- A flat air cylinder for a clamp needs its tube.
- Bore: 89 × 59 mm with R16 corners, to suit an existing piston with rubber cup seals and a PTFE guide strip. It slides 111 mm, 2 million times, possibly without oil.
- Ends: the tube stands in recesses 3 mm deep in two caps, whose floors are 144 mm apart. Each end face seals on an O-ring in a groove 2.4 mm wide, centred 2.9 mm outside the bore.
- Four tie bolts clamp the caps together. Their 8 mm shanks stand at ±56 and ±27 mm from the bore's axis.
- Across the narrow way, stay within 82 mm.
- Pressure: 6 bar.
- The piston and seals go in from one end.
- Volume: 1,000 a year.

The section is the same from end to end, so an extrusion gives bore and outside together. 6063-T6 extrudes cleanly and takes hard anodising, which gives the dry seals a hard surface to run on. Each length is sawn and faced to 144 mm.

The wall is 5.5 mm all round, so the outside is 100 × 70 mm and clears the tie bolts by about 5 mm. Treated as a simple beam across the whole 89 mm, the flat side sees 0.6 × 89² / 8 = 594 N·mm per mm of length, or 118 MPa. The rounded corners hold it stiffer than that, and the alloy yields at 170 or more.

Over 2 million strokes, fatigue counts for more than yield. Taken as a closed ring, the wall bends most at the middle of the flat side: 0.6 / 2 × (1924 − 32.25²) = 265 N·mm per mm, where 1924 mm² is the mean square distance of the wall's midline from the axis. That is 53 MPa, and 3 MPa of pull makes 56, which comes and goes as 28 ± 28 MPa. 6063-T6 bears about ±70 MPa in fatigue and breaks at 205 or more. Even if hard anodising halves the first figure, 28 / 35 + 28 / 205 = 0.94, which is below 1, so the wall holds.

The wall also has to cover the O-ring groove: 1.7 mm of end face is left inside it and 1.4 mm outside. A 0.8 mm chamfer at each bore end leads the seal lips in and still leaves 0.9 mm of the inner 1.7 mm flat.

The part in FreeCAD (millimetres):

```python
"""Barrel."""

import FreeCAD as App
import Part
from FreeCAD import Vector

BASE_HIGH, UPPER_CAP_HIGH = 24, 25
HOUSING_Z = 187
BORE_X, BORE_Y, BORE_R, BARREL_WALL = 89, 59, 16, 5.5  # a flat bore with round corners and the area of an 80 mm circle
BARREL_SEAT = 3
BARREL_LEAD = 0.8
BARREL_Z = BASE_HIGH - BARREL_SEAT
BARREL_LENGTH = HOUSING_Z - UPPER_CAP_HIGH + BARREL_SEAT - BARREL_Z


def oval(r):
    """An outline parallel to the bore, with corner radius r."""
    x, y = BORE_X / 2 - BORE_R, BORE_Y / 2 - BORE_R  # centre of the corner arcs
    up = Vector(0, 0, 1)
    return Part.Face(Part.Wire([
        Part.makeLine(Vector(x + r, -y, 0), Vector(x + r, y, 0)),
        Part.makeCircle(r, Vector(x, y, 0), up, 0, 90),
        Part.makeLine(Vector(x, y + r, 0), Vector(-x, y + r, 0)),
        Part.makeCircle(r, Vector(-x, y, 0), up, 90, 180),
        Part.makeLine(Vector(-x - r, y, 0), Vector(-x - r, -y, 0)),
        Part.makeCircle(r, Vector(-x, -y, 0), up, 180, 270),
        Part.makeLine(Vector(-x, -y - r, 0), Vector(x, -y - r, 0)),
        Part.makeCircle(r, Vector(x, -y, 0), up, 270, 360),
    ]))


length = Vector(0, 0, BARREL_LENGTH)
barrel = oval(BORE_R + BARREL_WALL).extrude(length).cut(oval(BORE_R).extrude(length))
ends = [f for f in barrel.Faces if len(f.Wires) == 2]
bore_wires = [min(f.Wires, key=lambda w: w.BoundBox.XLength) for f in ends]
barrel = barrel.makeChamfer(BARREL_LEAD, [e for w in bore_wires for e in w.Edges])

result = barrel
Part.show(result)
```
